A bag of up to 1 kg lies in this dish and is kept at 4 °C while the tray round it rocks. With the dish's centre as datum, two cooling elements, each 40 x 40 mm and 4 mm thick, lie side by side beneath it, centred 25 mm to the front; they want an even pressure of about 0.8 MPa against the metal plate below them, which is 6 mm thick and may be tapped anywhere beside them. The tray's top is 11 mm above the elements and has an opening of 140 x 180 mm with 16 mm corners, whose joint will be filled with sealant. Spilt saline is likely, and 150 dishes are made a year.

The dish must spread cold from 80 x 40 mm of elements over the whole bag, so it is aluminium with a 5 mm floor. Thin sheet would stay cold only above the elements and would bow under the clamping screws.

Four M4 screws on a 50 mm square, centred on the elements, pass just in front of and behind them. At 0.5 N m each pulls with about 0.5 / (0.2 x 0.004) = 625 N, together 2,500 N on 3,200 mm², or 0.8 MPa. Their heads are countersunk so that they can't chafe the bag. Plain heads would let spilt saline through the floor to the elements, so these are self-sealing stainless screws with a silicone O-ring under the head.

Outside it is 136 x 176 mm, leaving a 2 mm joint for the sealant, and 11 mm high, flush with the tray. A pocket 6 mm deep inside a 4 mm rim keeps the bag in place and catches drips.

It is milled from plate, with 10 mm corners from which saline is easily wiped. Left bare, the aluminium would pit in saline, most of all round the stainless screws, so the dish is anodised 0.02 mm thick after milling, countersinks included, and the film is sealed in hot water. So thin a film hardly hinders the cold.

CAD program (build123d, mm):

```python
"""Mixer dish, milled from aluminium plate, then anodised 0.02 mm thick and sealed. Its M4 screws are self-sealing, of stainless steel."""

from functools import cache
from typing import NamedTuple
from build123d import *

PELTIER_T = 4
TRAY_H = 21
CRADLE_T = 6
SINK_Y = -85
DISH_L, DISH_W, DISH_Y, DISH_RIM, DISH_DEEP, DISH_SCREWS = 176, 136, -60, 4, 6, (50, 50)
CUT = Mode.SUBTRACT


def outline(points, inset=0):
    """A closed outline through (u, v) or (u, v, corner radius), moved inward by inset."""
    with BuildSketch() as face:
        with BuildLine():
            Polyline([p[:2] for p in points], close=True)
        make_face()
        for p in points:
            if len(p) > 2 and p[2]:
                fillet(face.vertices().sort_by_distance((p[0], p[1], 0))[0], p[2])
        if inset:
            offset(amount=-inset, kind=Kind.INTERSECTION)
    sketch = face.sketch
    return sketch if sketch.faces()[0].normal_at().Z > 0 else Sketch([-sketch.faces()[0]])


def prism(face, start, end, plane=Plane.XY):
    """Extrudes a sketch between two heights over a plane."""
    with BuildPart() as part:
        with BuildSketch(plane.offset(start)):
            add(face)
        extrude(amount=end - start)
    return part.part


def grid(u, v, x=0, y=0):
    return [(x + a * u / 2, y + b * v / 2) for b in (-1, 1) for a in (-1, 1)]


def rounded(length, width, radius, x=0, y=0):
    corners = grid(length, width, x, y)
    return outline([(*corners[k], radius) for k in (0, 1, 3, 2)])


def turned(outside, inside=()):
    """Revolves about z. Both lists are (radius, z) from the bottom up; a piece without a bore starts and ends on the axis."""
    with BuildPart() as part:
        with BuildSketch(Plane.XZ):
            add(outline([*outside, *reversed(inside)]))
        revolve(axis=Axis.Z)
    return part.part


CLEARANCE = {2: 2.4, 3: 3.4, 4: 4.5, 5: 5.5, 6: 6.6, 8: 9}
SINK = {3: 6.8, 4: 9, 5: 11.2}  # ISO 10642
DOWN = (0, 0, -1)


class Drilled(NamedTuple):
    at: tuple
    along: tuple
    d: float
    depth: float
    tap: int = 0
    tap_depth: float = 0
    sink: float = 0
    ream: bool = False
    pitch: float = 0


def spots(points, z):
    return [(x, y, z) for x, y in points]


def clear(points, size, thick, along=DOWN, sunk=False):
    return [Drilled(p, along, CLEARANCE[size], thick + 1, sink=SINK[size] * sunk if sunk else 0) for p in points]


def drills(holes):
    """The room that drill, tap and countersink take."""
    tools = []
    for h in holes:
        mouth = [(h.sink / 2, 0), (h.d / 2, (h.sink - h.d) / 2)] if h.sink else [(h.tap / 2, 0), (h.tap / 2, h.tap_depth), (h.d / 2, h.tap_depth)] if h.tap else [(h.d / 2, 0)]
        tools.append(Plane(h.at, z_dir=h.along) * drill_room((*mouth, (h.d / 2, h.depth), (0, h.depth + 0.3 * h.d))))
    return tools


@cache
def drill_room(points):
    return turned([(0, 0), *points])


DISH_FLOOR = TRAY_H - CRADLE_T - PELTIER_T - DISH_DEEP
DISH_HOLES = clear(spots(grid(*DISH_SCREWS, 0, SINK_Y - DISH_Y), DISH_FLOOR), 4, DISH_FLOOR, sunk=True)


def dish_outline(inset=0):
    return rounded(DISH_W - 2 * inset, DISH_L - 2 * inset, 14 - inset)


with BuildPart() as part:
    add(prism(dish_outline(), 0, DISH_FLOOR + DISH_DEEP))
    add([prism(dish_outline(DISH_RIM), DISH_FLOOR, 20), *drills(DISH_HOLES)], mode=CUT)

result = part.part
```
